Low front cover of an indoor robot. Distances fore and aft are from the axis of a scanning lidar, heights from the floor.

- Job: close the front below the lidar's viewing slot, and form the floor and back of that slot.
- Lidar: 60 mm in diameter, rising through the slot's floor; its window starts at 80 mm.
- Supports: four M4 standoffs end at 76 mm, at ±70 mm sideways, 25 mm behind, and ±197 mm, 5 mm behind.
- Slot roof: another cover, underside at 95 mm, ending 41 mm behind.
- Side covers: front edges at ±217 mm, inner walls at ±227 mm.
- Front face: 42 mm ahead at 79 mm height, leaning back 10.5°; lower edge about 30 mm above the floor.
- Contact bumper: 420 mm wide, from about 31 to 48 mm high; it must move freely.
- Splashes and mopping; no set load. 150 a year.

All the bends run straight across the robot, so one flat sheet makes the whole cover: 3 mm white ABS, laser-cut and bent hot. At 150 a year that saves a moulding tool.

At the back, a wall rises to 98 mm, so that it stands behind the whole edge of the slot's 3 mm roof. If it ended 3 mm lower, level with the roof's underside, the two would meet only along a line, and the least play in height would open a slit straight back for splashes. Play fore and aft can still part them, but that gap runs upward and gives no straight way in from the front. The floor runs forward at 76 to 79 mm, resting on the standoffs and just under the lidar's window. The front then drops at the 10.5° lean.

The lidar comes through a 61 mm hole, with 0.5 mm all round. The floor widens behind the front edge to ±226.3 mm, so that it closes the slot up to the side covers' inner walls with 0.8 mm to spare. The bumper sits in a cut-out that is open below and leaves 0.8 mm above it and at each end. Four 4.5 mm holes take the screws.

CAD program (CadQuery, mm):

```python
"""Low front cover. -y is forward, z = 0 is the floor, and the lidar's axis stands at y = -205."""

from math import cos, radians, sin, tan
import cadquery as cq

SIDES = (1, -1)  # left, right
CLEAR = {3: 3.4, 4: 4.5, 5: 5.5, 6: 6.6, 8: 9}  # clearance holes
FRONT_Y, LEAN = -262, 10.5
ARCH = cq.Plane(origin=(0, FRONT_Y, 0), xDir=(1, 0, 0), normal=(0, -cos(radians(LEAN)), sin(radians(LEAN))))
SIDE_X, RIM_X = 230, 217
SEAM = 0.8  # the white covers are separate pieces, and their seams take up forming and cutting
COVER_X = RIM_X - SEAM
SKIRT_Z = 30
SHEET, EDGE_R = 3, 6  # heat-bent ABS, and its outer bend radius
WALL = 2.9
SLOT_Z = 79
SLOT_TOP = 95
SLOT_BACK_Y = -161
EAR_X = SIDE_X - WALL - SEAM
BUMPER_X, BUMPER_S, BUMPER_H = 210, 31, 17
LIDAR_Y = -205
LIDAR_D = 60


def slope(angle):
    return tan(radians(angle))


def front(z, u=0):
    """y at height z of the plane that lies u behind the leaning front."""
    return FRONT_Y + u / cos(radians(LEAN)) + z * slope(LEAN)


def pairs(*spots):
    """Each spot, and its twin on the other side."""
    return [(side * spot[0], *spot[1:]) for side in SIDES for spot in spots]


def symmetric(half):
    """The corners of half an outline, and back along their mirror image."""
    return half + [(-a, *rest) for a, *rest in half[::-1]]


SKIRT_BOLTS = pairs((70, -180), (197, -200))


def slot_ear(z, back):
    """Roof and floor of the lidar slot reach out sideways to the shells: the corners in plan, at height z."""
    start = front(z) + EDGE_R + 2
    return [(COVER_X, start), (EAR_X, start + EAR_X - COVER_X), (EAR_X, back)]


def bend(y, z):
    """Selects the bend edge that runs across the sheet at (y, z)."""
    return cq.selectors.NearestToPointSelector((0, y, z))


floor = SLOT_Z - SHEET
lip_y, lip_z = front(SKIRT_Z + 1), SKIRT_Z + 1
path = [(SLOT_BACK_Y - SHEET, SLOT_TOP + SHEET), (SLOT_BACK_Y - SHEET, SLOT_Z), (front(SLOT_Z), SLOT_Z), (lip_y, lip_z)]
under = [
    (lip_y + SHEET * cos(radians(LEAN)), lip_z - SHEET * sin(radians(LEAN))),
    (front(floor, SHEET), floor),
    (SLOT_BACK_Y, floor),
    (SLOT_BACK_Y, SLOT_TOP + SHEET),
]
skirt = (
    cq.Workplane("YZ")
    .polyline(path + under)
    .close()
    .extrude(EAR_X, both=True)
    .edges(bend(*path[1]) + bend(*under[1]))
    .fillet(EDGE_R - SHEET)
    .edges(bend(*path[2]) + bend(*under[2]))
    .fillet(EDGE_R)
)

half = [(COVER_X, FRONT_Y), *slot_ear(floor, 0)]
trim = cq.Workplane("XY").polyline(symmetric(half)).close().extrude(SLOT_TOP + 2 * SHEET)
skirt = skirt.intersect(trim)  # trims only the sides: the back wall keeps its height

bumper = (
    cq.Workplane(ARCH)
    .center(0, BUMPER_S)
    .rect(2 * (BUMPER_X + SEAM), 2 * (BUMPER_H + SEAM))
    .extrude(5, both=True)
)
lidar = cq.Workplane("XY", origin=(0, LIDAR_Y, floor)).circle(LIDAR_D / 2 + 0.5).extrude(5, both=True)
bolts = (
    cq.Workplane("XY", origin=(0, 0, floor))
    .pushPoints(SKIRT_BOLTS)
    .circle(CLEAR[4] / 2)
    .extrude(5, both=True)
)

result = skirt.cut(bumper).cut(lidar).cut(bolts)
```
